- Closes the back of a 90 mm brushless motor and holds the rotor's rear bearing.
- Datum: back face of the stator's square stack, on the motor axis; distances run backward.
- Stator: round spigot 92.9 mm, 1 mm high. M4 screws at (23, 39.5) and three quarter-turns of it. 4 mm dowels from the front bracket, 0.1 mm loose in the stator, at (−23, 39.5) and (23, −39.5), standing out 9 mm.
- Windings: out to 79 mm diameter, back to 6 mm.
- Bearing 22 x 7 at 2 to 9 mm, then a spring washer 1.2 mm high.
- Sensor magnet's holder on the shaft's end: 9 mm diameter, back to 14.5 mm.
- Sensor board, a 48 mm disc with one side cut off, at 17.2 to 18.8 mm; two M2.5 screws on a 36 mm circle, at 120 and 240°.
- Winding socket at (20, −2.5), with M2.5 screws 19 mm apart.
- Cover: 68 x 0.76 mm disc.
- Cable gland M16 x 1.5 facing +x, 11 mm back.
- The rotor's air gap is only 0.5 mm.
- 6,000 a year.

This piece has two rooms, back to back: one for the windings, one for sensor and plugs. Die-cast A380 forms both with a core from each side, and the cable's boss as well.

The air gap decides the machining. Spigot, bearing seat and dowel holes are cut in one set-up from the stator's side, so the bearing lines up with the one in the front bracket. The spigot is bored to 93 mm, 0.1 mm loose, since the dowels align the two brackets. The stator has 0.1 mm of play on the dowels too, so its bore can sit 0.05 mm off the bearing's axis, a tenth of the air gap. The rim stays 0.1 mm off the square stack, so the clamping force goes through the spigot's floor.

The bearing's boss stands in the middle of the windings' room. Behind its floor lies a well 9.5 mm deep, with two bosses for the board. A window through the floor lets the leads pass and takes the socket. It widens toward the gland, where the plugs can be reached once the cover is off.

The cover lies flush in a 0.8 mm recess. The screw heads sit 3 mm deep in the corners.

The model, in build123d:

```python
"""Rear bracket. Z runs from its back face toward the stator; the brief's datum lies at z = 22, so a distance d backward is z = 22 - d."""

from functools import cache
from math import cos, radians, sin
from build123d import *

STOCK = 0.5  # on machined faces
LEAD_IN = 0.5  # chamfer of bores
OUTER_DRAFT = 1
FRAME = 90
SCALLOP, SCALLOP_R, LOBE_R = 28.5, 8, 5.5
LOBE_X, LOBE_Y = SCALLOP - LOBE_R, FRAME / 2 - LOBE_R
TIES = [(LOBE_X, LOBE_Y), (-LOBE_Y, LOBE_X), (-LOBE_X, -LOBE_Y), (LOBE_Y, -LOBE_X)]
TIE_HOLE = 4.5
TIE_SINK = 3
BEARINGS = {"608": (8, 22, 7), "6001": (12, 28, 8), "626": (6, 19, 6), "625": (5, 16, 5), "6900": (10, 22, 6), "6804": (20, 32, 7), "3206": (30, 62, 23.8)}
SHEET, SQUARE_SHEETS, END_SHEETS = 0.5, 20, 2
BAND = SQUARE_SHEETS * SHEET
SPIGOT_D, SPIGOT_L, LIP_GAP = 93, END_SHEETS * SHEET, 0.1
GUIDE_D = 4
GUIDE_L = 28
GUIDE_DEEP = 9
GUIDES = [(-LOBE_X, LOBE_Y), (LOBE_X, -LOBE_Y)]
REAR_L = 22
ROOM_R, WALL = 40.5, 3
COVER_D = 68
COVER_SINK = 0.8
WELL_R, WELL_DEEP, REAR_FLOOR, REAR_BOSS_R, REAR_BOSS_TOP = 28, 9.5, 11.8, 14.5, 20
OUTLET_X = 47.5
OUTLET_W = 24
OUTLET_Z = 11
GLAND_D = 16
ENCODER_Z = 3.2
ENCODER_PITCH = 36
BOARD_T = 1.6
BAY_X = 24
BAY_END = 34
BAY_W = 28
ENCODER_SCREWS = [(ENCODER_PITCH / 2 * cos(radians(a)), ENCODER_PITCH / 2 * sin(radians(a))) for a in (120, 240)]
PHASE_AT = (20, -2.5)
PHASE_SIZE = (5.3, 12)
PHASE_EARS = 19
PHASE_PLAY = 0.5
PHASE_SCREWS = [(PHASE_AT[0], PHASE_AT[1] + side * PHASE_EARS / 2) for side in (-1, 1)]
UP = (Align.CENTER, Align.CENTER, Align.MIN)
DOWN = (Align.CENTER, Align.CENTER, Align.MAX)


def outline(corners, plane=Plane.XY):
    """A closed outline; a corner's third number rounds it."""
    with BuildSketch(plane) as sketch:
        Polygon(*[c[:2] for c in corners], align=None)
        for c in corners:
            if len(c) > 2:
                fillet(sketch.vertices().sort_by_distance((c[0], c[1], 0))[0], c[2])
    return sketch.sketch


def section(*corners):
    """The half section (radius, z) of a round piece."""
    return outline(corners, Plane.XZ)


def quartered(quarter):
    turned = []
    for _ in range(4):
        turned += quarter
        quarter = [(-c[1], c[0], *c[2:]) for c in quarter]
    return turned


LOBED = quartered([(FRAME / 2, SCALLOP, LOBE_R), (SCALLOP, SCALLOP, SCALLOP_R), (SCALLOP, FRAME / 2, LOBE_R)])


def level(z):
    return Plane.XY.offset(z)


def drafted(sketch, amount, angle):
    """The sketch extruded, narrowing on its way by the draft angle."""
    prisms = []
    for face in sketch.faces():
        way = face.normal_at() * (1 if amount > 0 else -1)
        with BuildPart() as prism:
            extrude(face, amount=amount)
            draft([f for f in prism.faces() if abs(f.normal_at().dot(way)) < 0.01], Plane(face.center(), z_dir=way), angle)
        prisms.append(prism.part)
    return prisms


def bore_section(d, mouth, floor, lead_in=LEAD_IN):
    """A bore from its mouth to its floor, with a lead-in."""
    way = 1 if floor > mouth else -1
    return section((0, mouth), (d / 2 + lead_in, mouth), (d / 2, mouth + way * lead_in), (d / 2, floor), (0, floor))


REAR_PARTING, OUTLET_STOCK = REAR_L - LIP_GAP + STOCK, 0.7
SPARE_LOBES, LOBE_CORE, GUIDE_CORE = [(LOBE_Y, LOBE_X), (-LOBE_Y, -LOBE_X)], 5.4, 3.5


@cache
def rear_bracket_casting():
    floor, seat_r, top, pad = REAR_FLOOR + STOCK, BEARINGS["608"][1] / 2, REAR_PARTING, OUTLET_X + OUTLET_STOCK
    with BuildPart() as casting:
        add(drafted(outline(LOBED, level(top)), -top, OUTER_DRAFT))
        add(drafted(outline([(ROOM_R, -OUTLET_W / 2), (pad, -OUTLET_W / 2), (pad, OUTLET_W / 2), (ROOM_R, OUTLET_W / 2)], level(top)), -top, OUTER_DRAFT))
        revolve(section((0, top), (ROOM_R, top), (ROOM_R - 0.8, WALL, 1.5), (WELL_R + WALL + 0.6, WALL, 1.5), (WELL_R + WALL, floor, 2), (REAR_BOSS_R + 0.5, floor, 1.5),
                        (REAR_BOSS_R, REAR_BOSS_TOP), (seat_r - 0.3, REAR_BOSS_TOP), (seat_r - 0.8, floor), (8, floor), (7.8, WELL_DEEP), (0, WELL_DEEP)), axis=Axis.Z, mode=Mode.SUBTRACT)
        revolve(section((0, 0), (COVER_D / 2 + 0.2, 0), (COVER_D / 2 + 0.1, COVER_SINK), (WELL_R, COVER_SINK), (WELL_R - 0.5, WELL_DEEP, 1.5), (0, WELL_DEEP)), axis=Axis.Z, mode=Mode.SUBTRACT)
        with BuildSketch(level(WELL_DEEP), mode=Mode.PRIVATE) as shape:  # bosses of the encoder board
            with Locations(*ENCODER_SCREWS):
                Circle(3.2)
        add(drafted(shape.sketch, ENCODER_Z + BOARD_T - WELL_DEEP, 4))
        near, (low, high) = PHASE_AT[0] - PHASE_SIZE[0] / 2 - PHASE_PLAY, [PHASE_AT[1] + side * (PHASE_SIZE[1] / 2 + PHASE_PLAY) for side in (-1, 1)]
        window = [(near, low, 1), (BAY_X, low, 1), (BAY_X, -BAY_W / 2, 1.5), (BAY_END, -BAY_W / 2, 1.5), (BAY_END, BAY_W / 2, 1.5), (BAY_X, BAY_W / 2, 1.5), (BAY_X, high, 1), (near, high, 1)]
        add(drafted(outline(window, level(floor)), WALL - floor, 3), mode=Mode.SUBTRACT)  # way of the leads, and room for the windings' socket
        with BuildSketch(mode=Mode.PRIVATE) as shape:  # seats of the screw heads
            with PolarLocations(0, 4):
                with Locations((LOBE_X + 5, LOBE_Y + 5)):
                    RectangleRounded(20, 20, 5)
        add(drafted(shape.sketch, TIE_SINK, 3), mode=Mode.SUBTRACT)
        with BuildSketch(level(top), mode=Mode.PRIVATE) as shape:
            with Locations(*TIES):
                Circle(TIE_HOLE / 2 - 0.1)
        add(drafted(shape.sketch, TIE_SINK - top, 2), mode=Mode.SUBTRACT)
        with BuildSketch(level(top), mode=Mode.PRIVATE) as shape:  # the other four lobes are cored
            with Locations(*SPARE_LOBES):
                Circle(LOBE_CORE / 2)
            with Locations(*GUIDES):
                Circle(GUIDE_CORE / 2)
        add(drafted(shape.sketch, TIE_SINK + WALL - top, 2.4), mode=Mode.SUBTRACT)
    return casting.part


GUIDE_REACH = GUIDE_L - GUIDE_DEEP - BAND  # into the rear bracket

with BuildPart() as bracket:
    add(rear_bracket_casting())
    split(bisect_by=level(REAR_L - LIP_GAP), keep=Keep.BOTTOM)
    revolve(bore_section(SPIGOT_D, REAR_L - LIP_GAP, REAR_L - SPIGOT_L, 0.3), axis=Axis.Z, mode=Mode.SUBTRACT)
    revolve(bore_section(BEARINGS["608"][1], REAR_BOSS_TOP, REAR_FLOOR), axis=Axis.Z, mode=Mode.SUBTRACT)
    with Locations(*TIES):
        Cylinder(TIE_HOLE / 2, REAR_L, align=UP, mode=Mode.SUBTRACT)
    with Locations(*[(x, y, REAR_L) for x, y in GUIDES]):
        Cylinder(GUIDE_D / 2 + 0.01, GUIDE_REACH + 1.5, align=DOWN, mode=Mode.SUBTRACT)
    with Locations(*ENCODER_SCREWS, *PHASE_SCREWS):
        Cylinder(2.5 / 2, REAR_L, align=UP, mode=Mode.SUBTRACT)
    split(bisect_by=Plane.YZ.offset(OUTLET_X), keep=Keep.BOTTOM)
    with BuildSketch(Plane.YZ.offset(OUTLET_X)):  # M16 x 1.5 for the gland
        with Locations((0, OUTLET_Z)):
            Circle(GLAND_D / 2)
    extrude(amount=WELL_R + 8 - OUTLET_X, mode=Mode.SUBTRACT)

result = bracket.part
```
